The operator's panel of a sheet loader hangs from this arm, which reaches out level from a vertical steel flange on the machine's frame. The panel's hanger has its vertical axis 2,061 mm straight out from the flange's face and 630 mm to one side, and a quarter-turn joint, made to suit the arm, takes the last 35 mm before that axis. Panel and hanger weigh about 9 kg, and someone may lean on them with 300 N. An 8 mm cable with its plugless end runs from the flange to the panel and must be protected on the way. Indoor use; 30 arms a year.

The panel's offset sets the direction: the arm leaves the flange at atan(630 / 2,061) = 17° in plan. The distance along that line is 2,155 mm, and less the joint's 35 mm the arm is 2,120 mm long.

A tube holds the panel and protects the cable at once. I use S235 rectangular tube, 70 × 40 × 3 mm, with the 70 mm side upright because the load is vertical. The cable has 64 × 34 mm inside.

Panel, the person's weight and the tube's own 10 kg bend the root with about 950 N m. At 10.9 cm³ that is 87 N/mm². Under the panel and its own weight alone, the end sags about 5 mm.

The tube is sawn at 17° at the flange, so it meets the flange all round for welding, and square at the other end.

CAD program (build123d, mm):

```python
"""Boom. It runs along x from the flange's face; y points up."""

from build123d import *

PX = (1, 0, 0)
BOOM_H = 70
BOOM_W = 40
BOOM_WALL = 3
BOOM_L = 2120
BOOM_SKEW = 17  # degrees in plan, off square to the flange; keeps a head's 300 (ISO 13854) between the panel and the loader's moving beam
w = BOOM_H
h = BOOM_W
wall = BOOM_WALL
length = BOOM_L
start = BOOM_SKEW
end = 0

with BuildPart() as bar:
    with BuildSketch(Plane.YZ.offset(-2 * h)):
        RectangleRounded(w, h, 1.5 * wall)
        RectangleRounded(w - 2 * wall, h - 2 * wall, wall / 2, mode=Mode.SUBTRACT)
    extrude(amount=length + 4 * h)
    for x, lean, keep in ((0, start, Keep.TOP), (length, end, Keep.BOTTOM)):
        split(bisect_by=Plane((x, 0, 0), z_dir=Vector(PX).rotate(Axis.Y, lean)), keep=keep)

result = bar.part
```
